**Background:** a contactor's coil board sits deep in its base and gets 24 V from two screw terminals in the housing above. The terminals are pushed in last, when nobody can reach the board to solder. This part makes that connection.

**Requirements**
- Heights from the board's front face.
- The terminal's leg is brass, 0.8 mm thick and 2 mm wide. It comes straight down and ends at 1.5 mm.
- It may arrive 0.5 mm off line, across its thickness.
- It is held from 32 mm upward. Below that it hangs free, but for a slot in the housing's floor that leaves 0.2 mm on each side of its thickness.
- The housing's floor lies at 6.4 mm.
- The board is reflow soldered, with parts on its front face only.
- Up to 2.7 A for 0.1 s at each closing, 100,000 closings.
- Grip must last without attention, at −5 to 40 °C ambient.
- Two a contactor, 120,000 a year.

The leg has to find its own way in and then stay gripped for years, so this is a spring: one strip of phosphor bronze, 2.4 x 0.3 mm, blanked and bent on a multi-slide, then tinned for soldering.

The strip forms a U with a flat foot on the board. Its two jaws lean together to a throat of about 0.54 mm, then flare out to a mouth of 2.8 mm. The flare catches the 0.8 mm leg even when it stands 0.5 mm off line.

The leg pushes each jaw out by (0.8 − 0.54) / 2 = 0.13 mm. On a lever of 3.9 mm that stresses the root to about 1.5 × 110,000 × 0.3 × 0.13 / 3.9² = 420 MPa. Hard-rolled bronze stands that; soft copper would take a set and lose its grip. The inner bend radius is 0.6 mm, twice the thickness.

That stress is for a leg on line. One that arrives 0.5 mm off should spring into line: over its free 28 mm above the throat, that takes only about 0.7 N. But the housing's slot, at 1.2 mm, stops it after 0.2 mm, and the other 0.3 mm then falls on one jaw. Pushed out by 0.3 + 0.13 = 0.43 mm, that jaw would reach about 1,400 MPa, so it takes a set. So the housing's designer is asked to widen the slot from 1.2 to 1.8 mm, which gives the leg 0.5 mm on each side. The clip is drawn for that wider slot, and shouldn't be used with the narrow one.

At 5.7 mm high, the clip stays 0.7 mm below the housing. The throat lies at about 4 mm, well above the leg's tip.

CAD program (OpenSCAD, mm):

```openscad
// Coil clip. Sprung jaws on the coil board, drawn free; their flared mouth finds a coil terminal's leg

$fn = 96;

CLIP_W = 2.4;
CLIP_T = 0.3;
CLIP_H = 5.6;

function reversed(points) = [for (i = [len(points) - 1 : -1 : 0]) points[i]];

// An outline from its right half.
function mirrored(half) = concat(half, [for (p = reversed(half)) [-p.x, p.y]]);

function unit(v) = v / norm(v);
function left_of(v) = [-v.y, v.x];
function turned(v, a) = [v.x * cos(a) - v.y * sin(a), v.x * sin(a) + v.y * cos(a)];

// Arc around the corner b of a, b, c: middle radius r, moved d to the left of the path.
function bend(a, b, c, r, d) =
    let (
        u = unit(b - a),
        v = unit(c - b),
        turn = atan2(cross(u, v), u * v),
        s = sign(turn),
        centre = b + unit(v - u) * r / cos(turn / 2),
        steps = ceil($fn * abs(turn) / 360)
    )
    [for (k = [0 : steps]) centre - s * (r - s * d) * left_of(turned(u, turn * k / steps))];

// The path with its corners rounded to r, moved d to its left.
function path_side(path, r, d) =
    let (n = len(path))
    concat(
        [path[0] + d * left_of(unit(path[1] - path[0]))],
        [for (i = [1 : n - 2]) each bend(path[i - 1], path[i], path[i + 1], r, d)],
        [path[n - 1] + d * left_of(unit(path[n - 1] - path[n - 2]))]
    );

// Strip from x0 to x1 along a middle line of (y, z) points, with the inner radius r.
module bent_strip(path, t, r, x0, x1) {
    translate([x0, 0, 0])
        rotate([90, 0, 90])
            linear_extrude(height = x1 - x0)
                polygon(concat(
                    path_side(path, r + t / 2, t / 2),
                    reversed(path_side(path, r + t / 2, -t / 2))
                ));
}

bent_strip(mirrored([[1.5, CLIP_H], [0.3, CLIP_H - 1.4], [2, CLIP_T / 2]]), CLIP_T, 2 * CLIP_T, -CLIP_W / 2, CLIP_W / 2);
```
